An M4 countersunk screw, with a head 8.96 mm across, holds the pivot post of a drone's folding arm to a 3 mm aluminium plate. The plate is counterbored from its far side, so only 2 mm of metal is left round the 4.2 mm screw hole, and this part passes the screw's pull of about 2 kN into it. A battery may lie 3 mm above the plate, and the head must stay below that. Next to it, 15.5 mm from the screw's axis, stands a latch seat 15 mm across. The place is open to dust and damp, and the yearly need is 20,000.

A countersink for this head is (8.96 - 4.2) / 2 = 2.4 mm deep, more than the 2 mm of plate that is left. So the countersink moves into a washer on top of the plate.

At 2.6 mm high the washer holds the whole cone with 0.2 mm to spare. The head lies flush, and 0.4 mm remains below the battery. The outside diameter is 10.5 mm, which leaves a narrow rim round the head and 2.75 mm to the latch seat. Under the washer, 2 kN spreads over 73 mm², or 27 MPa, which the plate carries easily.

It is a round part with one cone, so it is turned, countersunk and parted from 6061 bar in one clamping, then tumbled. The upper edge has a 0.3 mm chamfer.

The model, in OpenSCAD:

```openscad
// Pivot washer.

$fn = 96;

WASHER_D = 10.5;
WASHER_H = 2.6;
M4_CLEAR = 4.2;

CSK = 8.96;  // ISO 10642 head diameter

r = WASHER_D / 2;

rotate_extrude()
    polygon([
        [M4_CLEAR / 2, 0],
        [r, 0],
        [r, WASHER_H - 0.3],
        [r - 0.3, WASHER_H],
        [CSK / 2, WASHER_H],
        [M4_CLEAR / 2, WASHER_H - (CSK - M4_CLEAR) / 2]
    ]);
```
